This is the first stretch of the air chamber that curls a glove's finger; the rest of the chamber continues from it. It must push with at least 16 N at 105 kPa, pull with 8 N at -55 kPa, and lengthen by 8 mm, for 200,000 strokes without a leak.

x = 0 is the middle of the first clip, and the axis is 10.4 mm above the cloth. The clip reaches from -4 to 4, with a 10.2 mm bore open to one side through an 8.6 mm throat. The base block's front wall lies from -19.5 to -17.5, with a 9.2 mm hole open to the same side through a 9 mm throat. Inside the block a spigot of 8.25 mm enters from x = -30.5. Its ridge, 8.9 mm, starts at -24.5 and tapers to 7.2 at -21.5. An aluminium ring, crimped to 8.95 mm inside, clamps the chamber's neck on the spigot from -30.3 to -26.3. Under the clip a strip's seat stands 4 mm high on the cloth, from -4.5 to 4.5. A 1 mm strip lies on the cloth further along, and the next finger's chamber is 24 mm away. Make 150,000 a year.

Folds give the 8 mm by bending, so the wall needn't stretch. Four of them fill the 13.5 mm between block and clip. Crests of 18 mm stay 0.4 mm above the strip further along. With 12 mm roots the mean diameter, at the middle of the wall, is 14.6 mm, or 167 mm²: 17.6 N of push and 9.2 of pull.

The whole chamber is blown in one piece, with no joint between its folds that could leak, from a soft LDPE copolymer with vinyl acetate. The walls are 0.5 mm at the roots and 0.3 at the crests, with radii of 0.4 and 0.7 mm. Fold life still has to be tested.

The inlet neck is 9 mm outside and 8 inside, 0.25 mm tight on the spigot. With a modulus of 35 MPa that presses with only about 0.13 MPa when new, little more than the air's 0.105, and the copolymer relaxes. So the seal rests on the crimped ring, which squeezes the 0.5 mm wall by 0.15 mm. A bead with an 8.9 mm bore takes the ridge, with 0.5 mm of room behind it. Inside the clip the wall runs on as small ribs, 10.2 mm over 8, which fill the clip's bore and use up stock that would thicken a plain neck.

The model, in CadQuery:

```python
"""Bellows root."""

import math
import cadquery as cq

ROOT_BAY = 13.5
CREST_D, FOLDS = 18, 4
FOLD_W, CREST_R, ROOT_R = 3, 0.7, 0.4
ROOT_D = CREST_D - 2 * FOLD_W  # between two folds: each V of the mould is as wide as it is deep
RIB_D, NECK_D, NECK_RIBS, RIB_R = 10.2, 8, 3, 0.8
ROOT_WALL = 0.5
CREST_WALL = 0.3
RIB_WALL = 0.4
INLET_D = 9  # the blow pin sizes this plain neck to ROOT_WALL, and presses its surplus into the flash
CLIP_L = 8
BLOCK_L = 17
BLOCK_X = -(CLIP_L / 2 + ROOT_BAY + BLOCK_L / 2)
SPIGOT_X = -4.5
SPIGOT_L = 9
SPIGOT_BARB_L = 3
SPIGOT_BARB_D = 8.9
RIDGE_X, BEAD_ROOM = SPIGOT_X + SPIGOT_L - SPIGOT_BARB_L, 0.5  # the room behind the barb takes up the scatter of the blown length
FOLD, RIB = (CREST_D, CREST_R, CREST_WALL, FOLD_W), (RIB_D, RIB_R, RIB_WALL, CLIP_L / NECK_RIBS)


def flank_lean(crest, root_d):
    """The lean of a straight flank between a round crest and a round root, in degrees."""
    crest_d, crest_r, _, width = crest
    rise = (crest_d - root_d) / 2 - crest_r - ROOT_R
    return math.degrees(math.atan2(width / 2, rise) - math.asin((crest_r + ROOT_R) / math.hypot(width / 2, rise)))


def add_arc(profile, x, y, radius, start, end):
    """A straight line on to an arc about (x, y), and the arc."""
    first, middle, last = [
        (x + radius * math.cos(math.radians(a)), y + radius * math.sin(math.radians(a)))
        for a in (start, (start + end) / 2, end)
    ]
    return profile.lineTo(*first).threePointArc(middle, last)


def add_root(profile, x, root_d, hollow, start, end):
    """The round root at x."""
    return add_arc(profile, x, root_d / 2 + ROOT_R, ROOT_R + hollow * ROOT_WALL, start, end)


def add_crest(profile, x, crest, hollow, start, end):
    """The round crest at x."""
    crest_d, crest_r, crest_wall, _ = crest
    return add_arc(profile, x, crest_d / 2 - crest_r, crest_r - hollow * crest_wall, start, end)


def add_folds(profile, length, first, hollow):
    """Folds over that length. The outer flanks run down to the necks."""
    pitch, roots = length / FOLDS, [first, *[ROOT_D] * (FOLDS - 1), NECK_D]
    for k in range(FOLDS):
        x = (k + 0.5) * pitch - length - CLIP_L / 2
        rear, front = flank_lean(FOLD, roots[k]), flank_lean(FOLD, roots[k + 1])
        profile = add_root(profile, x - FOLD_W / 2, roots[k], hollow, 270, 360 - rear)
        profile = add_crest(profile, x, FOLD, hollow, 180 - rear, front)
        profile = add_root(profile, x + FOLD_W / 2, roots[k + 1], hollow, 180 + front, 270)
    return profile


def add_neck(profile, hollow):
    """The ribs from the rear of a clip to its middle, at x = 0."""
    pitch, lean = CLIP_L / NECK_RIBS, flank_lean(RIB, NECK_D)
    profile = add_root(profile, -1.5 * pitch, NECK_D, hollow, 270, 360 - lean)
    profile = add_crest(profile, -pitch, RIB, hollow, 180 - lean, lean)
    profile = add_root(profile, -0.5 * pitch, NECK_D, hollow, 180 + lean, 360 - lean)
    return add_crest(profile, 0, RIB, hollow, 180 - lean, 90)


def make_root_bay(hollow=False):
    """From the inlet neck, on the nipple's spigot, to the first clip."""
    rise = (SPIGOT_BARB_D - INLET_D) / 2 + ROOT_WALL
    neck, back = INLET_D / 2 - hollow * ROOT_WALL, RIDGE_X - BEAD_ROOM - (not hollow) * ROOT_WALL
    profile = (
        cq.Workplane("XY")
        .moveTo(BLOCK_X + SPIGOT_X, 0)
        .lineTo(BLOCK_X + SPIGOT_X, neck)
        .lineTo(BLOCK_X + back - rise, neck)
        .lineTo(BLOCK_X + back, neck + rise)
        .lineTo(BLOCK_X + RIDGE_X + rise, neck + rise)
        .lineTo(BLOCK_X + RIDGE_X + SPIGOT_BARB_L, neck)
    )
    profile = add_folds(profile, ROOT_BAY, INLET_D, hollow)
    profile = add_neck(profile, hollow)
    return profile.lineTo(0, 0).close().revolve(360, (0, 0, 0), (1, 0, 0))


result = make_root_bay().cut(make_root_bay(hollow=True))
```
